Two mop drives in a cleaning robot rise together by 8 mm when it crosses a rug. Design their common carrier.

Datum: robot's centre on the floor, nose toward -y, z up, mm; carrier down.
- Drives: output axes at (±62, 103), bodies 46 x 32 reaching outward, from 14.5 mm inside the axis to 31.5 mm outside it, turned 14 degrees toward the nose; a 24.4 mm round motor runs on from each outer end; mounting face z 23.5, 10 mm boss on the axis, four M3 threads each, 8 mm inside and 25 mm outside the axis, 9 mm to either side.
- Guides: fixed 4 mm steel pins at (±30, 99), on posts with tops at z 21.5.
- Lift nut at (0, 97): body 7 x 4.5, flange 22 x 8 seated at z 27, screws at x ±8.5.
- Plate above: underside z 39, the upper stop; it has 10 mm holes round the pins.
- Position magnet 4 x 2 at (-21, 95.5).
- Moving load 0.5 kg; 45 N if the lift runs into a stop; 0.45 N m if one mop jams.
- Damp.
- 60,000 a year.

The carrier has to be stiff across 124 mm yet low, since only 15.5 mm lie between its drives' face and the plate above. I make it a channel: a 2 mm floor with two 1.5 mm walls up to z 30.6, which runs on as a cradle round each drive. One ABS moulding, parted at the underside, includes every seat.

The cradles leave 0.4 mm round the drives, and screws from below hold them.

One jammed mop twists the carrier with 0.45 N m. Over pins 60 mm apart that is 7.5 N each, so plain bores in the plastic will do. The bosses rise into the plate's holes, which allows them 17.5 mm of length in all. Each bore is 4.2 mm for 2.8 mm at the top and then opens with draft, which allows about a degree of tilt.

The nut's flange lies on a pad joined to the pins' bosses by ribs. Two raised ribs beside it meet the plate after exactly 8 mm, so a hard stop loads the middle, not the drives.

The part in CadQuery (millimetres):

```python
"""Mop carriage. A channel across the robot, which runs on as a cradle round each motor."""

from math import radians, tan
import cadquery as cq

MOP_X = 62
MOP_Y = 103
MOP_LEAN = 14
MOP_LIFT = 8
LIFT_SENSOR = (-21, 95.5)
LIFT_MAGNET_Z = 28.4
CARRIAGE_Z, CARRIAGE_TOP, GUIDE_X, GUIDE_Y, LIFT_Y, NUT_Z = 21.5, 23.5, 30, 99, 97, 27
TABLE_Z = 39
SMALL_PILOT = 1.75
NUT_SCREWS = [(8.5, LIFT_Y), (-8.5, LIFT_Y)]
MOP_SCREWS = [(u, v) for u in (-8, 25) for v in (9, -9)]


def level(z, x=0, y=0):
    return cq.Workplane("XY", origin=(x, y, z))


def both(shape):
    return shape.mirror("YZ", union=True)


def drives(shape):
    """The shape, drawn about a motor's axis, at both mop drives."""
    return both(shape.rotate((0, 0, 0), (0, 0, 1), -MOP_LEAN).translate((MOP_X, MOP_Y, 0)))


def rib(x0, x1, y0, y1, top, root, draft=0.7):
    """A rib of that size at its free edge, thickening toward its root."""
    grow = (top - root) * tan(radians(draft))
    return (
        level(root, (x0 + x1) / 2, (y0 + y1) / 2)
        .rect(x1 - x0 + 2 * grow, y1 - y0 + 2 * grow)
        .extrude(top - root, taper=draft)
    )


def lead(d, places, mouth, end, draft=0.55):
    """Round holes of diameter d at their upper end, widening down to the mouth."""
    grow = (end - mouth) * tan(radians(draft))
    return level(mouth).pushPoints(places).circle(d / 2 + grow).extrude(end - mouth, taper=draft)


guides, top = [(GUIDE_X, GUIDE_Y), (-GUIDE_X, GUIDE_Y)], TABLE_Z - MOP_LIFT - 0.4

# channel
carriage = level(CARRIAGE_Z, 0, 99).rect(104, 16).extrude(CARRIAGE_TOP - CARRIAGE_Z)
walls = (
    level(CARRIAGE_TOP)
    .pushPoints([(0, 91.75), (0, 106.25)])
    .rect(104, 1.5)
    .extrude(top - CARRIAGE_TOP, taper=0.6)
)
carriage = carriage.union(walls)

# cradles, open at their outer ends
cradle = (
    level(CARRIAGE_Z, 7.25)
    .placeSketch(cq.Sketch().rect(47.5, 36).vertices("<X").fillet(5))
    .extrude(top - CARRIAGE_Z, taper=0.6)
)
pocket = (
    level(CARRIAGE_TOP, 12.75)
    .placeSketch(cq.Sketch().rect(55.3, 32.8).vertices().fillet(3.4))
    .extrude(top + 1 - CARRIAGE_TOP, taper=-0.6)
)
carriage = carriage.union(drives(cradle)).cut(drives(pocket))

# guide posts, nut seat with its ribs, and the lift sensor's magnet post
carriage = (
    carriage
    .union(level(CARRIAGE_TOP).pushPoints(guides).circle(4.2).extrude(TABLE_Z - CARRIAGE_TOP, taper=0.7))
    .union(level(CARRIAGE_TOP, 0, LIFT_Y).circle(5.5).extrude(NUT_Z - CARRIAGE_TOP, taper=1))
    .union(level(CARRIAGE_TOP, 0, LIFT_Y).slot2D(22, 4.8).extrude(NUT_Z - CARRIAGE_TOP, taper=1))
    .union(both(rib(5, 27, LIFT_Y + 1, LIFT_Y + 2.6, NUT_Z, CARRIAGE_TOP)))
    .union(both(rib(12, 18, LIFT_Y + 1.1, LIFT_Y + 2.5, TABLE_Z - MOP_LIFT, NUT_Z - 0.5)))
    .union(level(CARRIAGE_TOP, *LIFT_SENSOR).circle(3.4).extrude(top - 0.2 - CARRIAGE_TOP, taper=1))
)

# guide bores and nut bore: a straight land, and a drafted lead from there to the mouth
carriage = (
    carriage
    .cut(level(TABLE_Z - 2.8).pushPoints(guides).circle(2.1).extrude(2.8))
    .cut(lead(4.2, guides, CARRIAGE_Z, TABLE_Z - 2.8))
    .cut(level(NUT_Z - 1.5, 0, LIFT_Y).circle(3.6).extrude(1.5))
    .cut(lead(7.2, [(0, LIFT_Y)], CARRIAGE_Z, NUT_Z - 1.5))
    .cut(lead(SMALL_PILOT - 0.05, NUT_SCREWS, CARRIAGE_Z, NUT_Z))
)

# motor screws and shafts
screws = level(CARRIAGE_Z).pushPoints(MOP_SCREWS).circle(1.7).extrude(CARRIAGE_TOP - CARRIAGE_Z)
shaft = level(CARRIAGE_Z).circle(6.25).extrude(CARRIAGE_TOP - CARRIAGE_Z)
carriage = carriage.cut(drives(screws)).cut(drives(shaft))

# magnet pocket, and the hollow under it
carriage = (
    carriage
    .cut(level(LIFT_MAGNET_Z, *LIFT_SENSOR).circle(2.05).extrude(top - LIFT_MAGNET_Z))
    .cut(level(CARRIAGE_Z, *LIFT_SENSOR).circle(1.8).extrude(LIFT_MAGNET_Z - 1.5 - CARRIAGE_Z, taper=1))
)

result = carriage
```
